This is the main shell of a 3U rackmount battery pack: rack rails carry its side edges, two 290 N battery trays load its floor, and a lengthwise beam supports the floor at mid-width. From the middle of the lower rear edge (x across, y forward, z up, mm), it is 433 wide and 622 long, and meets a cover at z 126.8 with screws at x ±208, y 230, 295, 380 and 440; M5 rack-ear threads at y 562 and 610, z 20.5 and 65 on both sides; and side guides with 4.3 holes at y 90, 225, 378 and 532, z 82. Flush floor screws lie at y 68.5, x ±30, ±110 and ±195; y 46, x -80.3 and -60.3; and y 50, x 79 and 111, with M5 earth studs at (165, 48), (51.1, 52) and (-204.1, 52), and 1.5 thick toes entering at x ±7.35 and ±197.85, y 605 to 613.5; 2,000 a year.

One sheet can be floor, walls and cover seat, so I bend a U from 1.2 mm DC01 steel with 15 mm flanges turned inward at the top. With the beam at mid-width, each half of the floor carries 290 N over about 210 mm: 7.6 Nm on 149 mm³, or 51 MPa.

It is punched inside up, and the top flanges are bent before the walls. The eight cover screws get extruded collars, which give 2.3 mm of thread instead of 1.2. Floor screws sit in countersinks 0.7 deep, so nothing stands below the case on the rack rails. The ear threads are clinch nuts in 6.4 mm holes.

Four half-sheared pegs a side, 0.6 high, locate each guide for welding without a jig. The toe slots are 3 wide and 10 long. Each wall also has two 3 mm holes near the front. Powder coat follows welding, with threads and earth points masked.

The model, in CadQuery:

```python
"""Chassis."""

import cadquery as cq

T = 1.2
COVER_T = 1
BRACKET_T = 1.5
FLANGE = 15
M3 = 3
COLLAR_H = 1.1
SINK_D, SINK_HOLE = 6, 4.6
CLINCH_M5 = (5, 6.4, 8.7, 2)
WIDTH, HEIGHT, DEPTH, GRILLE_D = 433, 127.8, 660, 38
CASE_D, TOP, INNER = DEPTH - GRILLE_D, HEIGHT - COVER_T, WIDTH / 2 - T
EAR_NUTS = [(y, z) for y in (562, 610) for z in (20.5, 65)]  # M5, for the ears of a 19 inch rack
WALL_HOLES, WALL_HOLE_D = [(562, 98.5), (562, 120.5)], 3
PEGS_Y, PEG_D, PEG_H, GUIDE_Z = (90, 225, 378, 532), 4, 0.6, 82
SIDE_SCREWS = [(side * 208, y) for side in (-1, 1) for y in (230, 295, 380, 440)]
STUD_AT, STUD_D = (165, 48), 5
BREAKER_AT = (-70.3, 98.3)
SOCKET_AT = (95, 105)
DIN_Y = 54
FOOT_SCREWS = [(side * 10, DIN_Y - 8) for side in (-1, 1)]
STRUT_Y = 42
STRUT_SCREWS = [(side * 16, STRUT_Y + 8) for side in (-1, 1)]
FLOOR_SCREWS = [(BREAKER_AT[0] + x, y) for x, y in FOOT_SCREWS] + [(SOCKET_AT[0] + x, y) for x, y in STRUT_SCREWS]
BULKHEAD_Y = 76
BULKHEAD_SCREWS = [(x, BULKHEAD_Y - 7.5) for x in (-195, -110, -30, 30, 110, 195)]  # the outer ones lie over the rack rails
PLUG_X = -76.5
BAYS_X = (102.6, -102.6)
BONDS_AT = [(x + PLUG_X + side * 25, 52) for x, side in zip(BAYS_X, (1, -1))]
PLATE_W = 192
TOE_X = (PLATE_W - BRACKET_T) / 2
TOE_SLOT_W = 3
TOE_SLOT_Y = (603.8, 613.8)
TOE_SLOTS_X = [x + side * TOE_X for x in BAYS_X for side in (-1, 1)]

lip = WIDTH / 2 - FLANGE

# folded sheet: floor, two walls and the lips on top
inside = (
    cq.Workplane("XY", origin=(0, 0, T))
    .box(2 * INNER, CASE_D, TOP - 2 * T, centered=(True, False, False))
    .edges("|Y")
    .fillet(T)
)
opening = cq.Workplane("XY", origin=(0, 0, TOP / 2)).box(2 * lip, CASE_D, TOP, centered=(True, False, False))
chassis = (
    cq.Workplane("XY")
    .box(WIDTH, CASE_D, TOP, centered=(True, False, False))
    .edges("|Y")
    .fillet(2 * T)
    .cut(inside)
    .cut(opening)
)

# extruded collars under the lips, tapped M3
under_lip = cq.Workplane("XY", origin=(0, 0, TOP - T))
chassis = chassis.union(under_lip.pushPoints(SIDE_SCREWS).circle((M3 + T) / 2).extrude(-COLLAR_H))
chassis = chassis.cut(
    cq.Workplane("XY", origin=(0, 0, TOP - T - COLLAR_H))
    .pushPoints(SIDE_SCREWS)
    .circle(M3 / 2)
    .extrude(COLLAR_H + T)
)

# holes through both walls
for points, d in ((EAR_NUTS, CLINCH_M5[1]), (WALL_HOLES, WALL_HOLE_D)):
    chassis = chassis.cut(cq.Workplane("YZ").pushPoints(points).circle(d / 2).extrude(WIDTH / 2, both=True))

# half-shears that locate the side guide
pegs = [(y, GUIDE_Z) for y in PEGS_Y]
for side in (-1, 1):
    chassis = chassis.union(
        cq.Workplane("YZ", origin=(side * INNER, 0, 0)).pushPoints(pegs).circle(PEG_D / 2).extrude(-side * PEG_H)
    )
    chassis = chassis.cut(
        cq.Workplane("YZ", origin=(side * WIDTH / 2, 0, 0)).pushPoints(pegs).circle(PEG_D / 2).extrude(-side * PEG_H)
    )

# floor
chassis = chassis.cut(cq.Workplane("XY").pushPoints([STUD_AT, *BONDS_AT]).circle(STUD_D / 2).extrude(T))
chassis = (
    chassis.copyWorkplane(cq.Workplane("YX"))  # seen from below
    .pushPoints([(y, x) for x, y in FLOOR_SCREWS + BULKHEAD_SCREWS])
    .cskHole(SINK_HOLE, SINK_D, 90, depth=T)
)
chassis = chassis.cut(
    cq.Workplane("XY")
    .pushPoints([(x, sum(TOE_SLOT_Y) / 2) for x in TOE_SLOTS_X])
    .rect(TOE_SLOT_W, TOE_SLOT_Y[1] - TOE_SLOT_Y[0])
    .extrude(T)
)

result = chassis
```
